The dark face plate of a toy robot's head: 200,000 a year. Only the two round eyes may shine; everything else must stay black. Children will poke it.

Datum (mm): head middle; x sideways, z up, y ahead. Ellipsoids are given as half axes in x and z, then in y.
- Head shell: inside 22.4 / 19.1, outer face 23.6 / 20.3.
- Its main opening is about 33 wide and 17 high, centred at z −0.6, with bowed sides. A mouth opening, 8.8 wide at the top, runs from z −11.2 to −14.3.
- Two light pipes, 13.2 diameter, come from behind at x ±8.6, z −0.6. Their 14.2 shoulders end on an ellipsoid of 21.2 / 17.9 and press the plate forward. They also back it against a finger.
- Screw bosses, 4.9 diameter, stand inside the shell at x ±6.5, z 12 and x ±11, z −14.

Round the eyes little material is left: about 1 mm at the outer edges and 3.8 mm between them. A poking finger would crack a brittle plastic there, so the plate is black polycarbonate, injection moulded and 2 mm thick.

Its front lies 0.4 mm below the shell's face, which protects the gloss from scratches. Its back follows the surface on which the light pipes bear.

A flange 1.15 mm thick reaches about 1 mm past the opening above and below, and lies against the inside of the shell. The pipes push it there, so it needs no clips or glue. The flange stops at x ±12 and narrows toward the chin, where it passes between the two lower bosses. The same flange carries the tab that fills the mouth, which saves a separate piece.

The eye holes are 13.3 mm across and widen slightly inward. They let the pipes in easily and show no wide gap in front.

The model, in CadQuery:

```python
"""Visor. Here y points back, against the brief's datum: the face looks toward -y."""

import math
import cadquery as cq

LEFT = 1
RIGHT = -1
SIDES = (LEFT, RIGHT)
PIN_DRAFT = 0.6
HEAD_R = 24.3
HEAD_DEPTH = 21
HEAD_WALL = 1.9
VISOR_HALF = 16.6
VISOR_HIGH = 8.3
VISOR_Z = -0.6
EYE_X = 8.6
EYE_R = 6.7
MOUTH = ((-4.4, -11.2, 0.7), (0, -12.2, 5), (4.4, -11.2, 0.7), (2.4, -14.3, 2.5), (-2.4, -14.3, 2.5))


def tan(degrees):
    return math.tan(math.radians(degrees))


def both_ways(half):
    """An outline from its right half."""
    return [*half, *((-p[0], *p[1:]) for p in half[::-1] if p[0])]


def contour(corners, high, inset=0):
    """A closed outline through corners (x, z) or (x, z, radius), moved inward by inset."""
    points = [cq.Vector(*c[:2]) for c in corners]
    hand = math.copysign(1, sum(a.cross(b).z for a, b in zip(points, points[1:] + points[:1])))
    runs = []
    for k, corner in enumerate(corners):
        a = (points[k] - points[k - 1]).normalized()
        b = (points[(k + 1) % len(points)] - points[k]).normalized()
        turn = math.atan2(a.cross(b).z, a.dot(b))
        into = cq.Vector(-a.y - b.y, a.x + b.x).normalized()
        at = points[k] + into * (hand * inset / math.cos(turn / 2))
        if len(corner) > 2 and corner[2]:
            radius = max(corner[2] - inset * hand * math.copysign(1, turn), 0.15)
            lead, rise = radius * abs(math.tan(turn / 2)), radius * (1 / math.cos(turn / 2) - 1)
            runs.append([at - a * lead, at + into * math.copysign(rise, turn), at + b * lead])
        else:
            runs.append([at])
    outline = cq.Workplane("XZ", origin=(0, -high, 0)).moveTo(runs[0][0].x, runs[0][0].y)
    for run, following in zip(runs, runs[1:] + runs[:1]):
        if len(run) > 1:
            outline = outline.threePointArc(run[1], run[2])
        outline = outline.lineTo(following[0].x, following[0].y)
    return outline.close().val()


def slab(corners, start, end, draft=PIN_DRAFT, inset=0):
    """A drafted extrusion toward the front. The outline holds at start and shrinks toward end."""
    first = contour(corners, start, inset)
    last = contour(corners, end, inset + abs(end - start) * tan(draft))
    return cq.Workplane(obj=cq.Solid.makeLoft([first, last], True))


VISOR_BACK = 3.1
EYES = [(side * EYE_X, VISOR_Z) for side in SIDES]


def skull(inset):
    """The head's ellipsoid, moved inward by inset, with its poles at the ears."""
    deep, wide = HEAD_DEPTH - inset, HEAD_R - inset
    ball = cq.Solid.makeSphere(1, angleDegrees1=-90, angleDegrees2=90)
    ball = ball.transformGeometry(cq.Matrix([[deep, 0, 0, 0], [0, wide, 0, 0], [0, 0, wide, 0], [0, 0, 0, 1]]))
    return cq.Workplane(obj=ball.moved(cq.Location(cq.Plane.named("YZ"))))


def visor_outline():
    return both_ways([(VISOR_HALF - 2.3, VISOR_Z - VISOR_HIGH, 0.6), (VISOR_HALF + 0.6, VISOR_Z, 15), (VISOR_HALF - 2.3, VISOR_Z + VISOR_HIGH, 0.6)])


def make_visor():
    """Opaque, with an opening for each eye; a tab of its flange fills the mouth."""
    top, foot, chin = VISOR_Z + VISOR_HIGH + 1.2, VISOR_Z - VISOR_HIGH - 1.2, MOUTH[-1][1] - 1
    flange = slab(both_ways([(4, chin, 1), (6, foot), (12, foot, 1), (12, top, 1)]), 6.5, 23, 0.5)
    part = (
        slab(visor_outline(), 6, 23, 0.5, -0.1).intersect(skull(1.1))
        .union(slab(MOUTH, 12, 21, 0.5, 0.06).intersect(skull(1.1)))
        .union(flange.intersect(skull(HEAD_WALL + 0.05)))
        .cut(skull(VISOR_BACK))
    )
    for x, z in EYES:
        radius, start, end = EYE_R - 0.05, 22, 5
        depth = start - end
        part = part.cut(
            cq.Workplane(obj=cq.Solid.makeCone(
                radius, radius + depth * tan(PIN_DRAFT), depth, cq.Vector(x, -start, z), cq.Vector(0, 1, 0)
            ))
        )
    return part


result = make_visor()
```
